Mud, stones and stubble must be kept out of a field rover's body from below, by a cover that one person can hold up with one hand while fixing it. The frame above it measures 497.6 x 737.6 mm outside, with ledges 25.4 mm wide and 4 mm thick. From the frame's centre, its M4 threads lie at x = -200, 0 and 200 with y = ±356.1, and at x = ±236.1 with y = ±120; the cover may not reach past the frame, carries nothing, and has the battery trays 4 mm above it. Three are needed a year.

Nothing stands on this cover, so it can be a flat sheet, and low weight decides the material. In 5052 aluminium, 1.9 mm thick, it weighs 0.498 x 0.738 x 0.0019 x 2680 = 1.9 kg; steel of the same thickness would weigh about 5.5 kg, which is too much to hold overhead with one hand. The alloy also stands wet soil without paint.

The outline follows the frame, with 2 mm corner radii. Ten holes of 4.5 mm give the M4 screws 0.5 mm of play, and no two neighbouring screws are more than 240 mm apart.

I leave the sheet without folds, because upturned edges would foul the frame and downturned ones would cost ground clearance. It is laser-cut in one pass.

The model, in build123d:

```python
"""Floor."""

from build123d import *

SKIN_T = 1.21
SHEET_T = 1.9
ANGLE = 25.4
CLEAR = {3: 3.4, 4: 4.5, 5: 5.5, 6: 6.6, 8: 9}  # clearance holes
BODY_L = 500
BODY_W = 740
FRAME_L, FRAME_W = BODY_L - 2 * SKIN_T, BODY_W - 2 * SKIN_T
GAUGE = ANGLE / 2  # heel of an angle to its row of screws
LID_SCREWS_X, LID_SCREWS_Y = [-200, 0, 200], [-120, 120]


def rounds(places, d, plane=Plane.XY):
    """A sketch of circles, for holes and bosses."""
    with BuildSketch(plane, mode=Mode.PRIVATE) as sketch:
        with Locations(*places):
            Circle(d / 2)
    return sketch.sketch


LID_BOLTS = [(x, s * (FRAME_W / 2 - GAUGE)) for x in LID_SCREWS_X for s in (-1, 1)] + [(s * (FRAME_L / 2 - GAUGE), y) for y in LID_SCREWS_Y for s in (-1, 1)]

with BuildPart() as floor:
    with BuildSketch():
        RectangleRounded(FRAME_L, FRAME_W, 2)
    extrude(amount=SHEET_T)
    extrude(rounds(LID_BOLTS, CLEAR[4]), SHEET_T, mode=Mode.SUBTRACT)

result = floor.part
```
